A user of a patient lifter rests each arm over a padded bolster, built round a steel core from two mirrored pads; this is the left one. The pads meet at the core's middle plane, z = 0. In that plane, with x toward the user and y up, the 22 mm core runs from (51, 41) down to a corner at (51, −67), bends there with a 47 mm radius, and goes on 17° below x to (275, −135). Plugs add 4 mm at both ends. An 8 mm bracket plate, 60 mm wide and centred on y = 0, reaches the core from behind in the same plane. A washable 1 mm fabric sleeve goes over everything, with an opening for the bracket. The arm may press with 490 N. The core is welded and coated before padding. Each machine has two, 2,000 a year.

Since the core is already welded to its bracket, padding can't be slid on from an end. Two halves moulded by themselves can be closed round it and glued, and the core need not go into a foam mould.

The forearm part is 98 mm across, 100 with the sleeve, which leaves (98 − 22) / 2 = 38 mm of foam round the core. Over about 194 mm of length, 490 N gives 490 / (98 × 194) = 0.026 N/mm². The far end is rounded and runs about 30 mm past the core's plug. Toward the top the pad narrows to about 60 mm, so that it fits up beside the shoulder.

The flat face has half of a 22 mm channel along the core's path, lengthened for the plugs. It also has a recess 7 mm deep for the bracket. Half of the plate takes 4 mm of that, which leaves 3 mm free beside it.

The model, in CadQuery:

```python
"""Bolster left half."""

import math
import cadquery as cq

CLOTH = 1
CORE_D, CORE_X, CORE_TOP, CORE_BEND, CORE_SHORT, PLUG_HEAD = 22, 51, 41, 47, 36, 4
BOLSTER_TOP, SHOULDER_WAY, SHOULDER_R, BAND_R, SHOULDER_L, BAND_W = (35, 69), -80, 30, 36, 95, 9
ELBOW_ROWS = [(55, -43, 39, -70), (65, -59, 44, -55), (81, -72, 48, -38), (102, -82, 50, -24)]  # x, y, radius, heading
FOREARM_AT, FOREARM, FOREARM_L, BOLSTER_R = (124, -89), -17, 194, 50
WING_SLIT = [(-38, 0), (-30, 7), (30, 7), (56, 0)]  # where the bracket plate (the "wing") enters the bolster: along it, and half width
WING_SLIT_R = 1.5


def sin(degrees):
    return math.sin(math.radians(degrees))


def cos(degrees):
    return math.cos(math.radians(degrees))


def tan(degrees):
    return math.tan(math.radians(degrees))


def step(point, length, degrees):
    return (point[0] + length * cos(degrees), point[1] + length * sin(degrees))


def turned(profile):
    """A piece about z from its half section (radius, z)."""
    return cq.Workplane("XZ").polyline(profile).close().revolve(360, (0, 0), (0, 1))


def along(at, way):
    """A plane across the bolster."""
    return cq.Plane(
        origin=(*at, 0),
        xDir=(*step((0, 0), 1, way + 90), 0),
        normal=(*step((0, 0), 1, way), 0),
    )


def bolster_body(wall):
    """The bolster's outside, or with a wall its foam."""
    neck, seam, band, r = SHOULDER_L + BAND_W, FOREARM_L - 31, BAND_R - wall, BOLSTER_R - wall
    shoulder = (
        turned([(0, wall), (SHOULDER_R - wall, wall), (band - 0.7, SHOULDER_L - 1), (band + 0.3, SHOULDER_L + 1), (band + 0.6, neck - 2), (band, neck), (0, neck)])
        .faces("<Z").edges().fillet(5 - wall)
    )
    forearm = (
        turned([(0, 0), (r, 0), (r, seam - 2), (r - 0.6, seam), (r, seam + 2), (r, FOREARM_L - wall), (0, FOREARM_L - wall)])
        .faces(">Z").edges().fillet(27 - wall)
    )
    rows = [(*step(BOLSTER_TOP, neck, SHOULDER_WAY), BAND_R, SHOULDER_WAY), *ELBOW_ROWS, (*FOREARM_AT, BOLSTER_R, FOREARM)]
    elbow = cq.Solid.makeLoft(
        [cq.Workplane(along((x, y), way)).circle(radius - wall).val() for x, y, radius, way in rows]
    )
    return (
        cq.Workplane(obj=shoulder.val().moved(cq.Location(along(BOLSTER_TOP, SHOULDER_WAY))))
        .union(cq.Workplane(obj=elbow))
        .union(cq.Workplane(obj=forearm.val().moved(cq.Location(along(FOREARM_AT, FOREARM)))))
    )


def wing_slit():
    """The slit."""
    return (
        cq.Workplane("YZ", origin=(-20, 0, 0))
        .polyline([*WING_SLIT, *[(y, -z) for y, z in WING_SLIT[-2:0:-1]]])
        .close()
        .extrude(20 + CORE_X)
        .edges(">Y")
        .fillet(WING_SLIT_R)
    )


def core_hole():
    """The room for the core and its plug heads."""
    top = (CORE_X, CORE_TOP + PLUG_HEAD)
    corner = step(FOREARM_AT, (CORE_X - FOREARM_AT[0]) / cos(FOREARM), FOREARM)
    end = step(FOREARM_AT, FOREARM_L - CORE_SHORT + PLUG_HEAD, FOREARM)
    reach = CORE_BEND * tan((FOREARM + 90) / 2)
    path = (
        cq.Workplane("XY")
        .moveTo(*top)
        .lineTo(*step(corner, reach, 90))
        .tangentArcPoint(step(corner, reach, FOREARM), relative=False)
        .lineTo(*end)
    )
    return cq.Workplane(along(top, -90)).circle(CORE_D / 2).sweep(path)


def make_bolster_right_half():
    """The two halves are moulded by themselves, and glued round the welded and coated core."""
    return (
        bolster_body(CLOTH)
        .cut(core_hole())
        .cut(wing_slit())
        .intersect(cq.Workplane("XY").box(1000, 1000, 100, centered=(True, True, False)))
    )


result = make_bolster_right_half().mirror("XY")
```
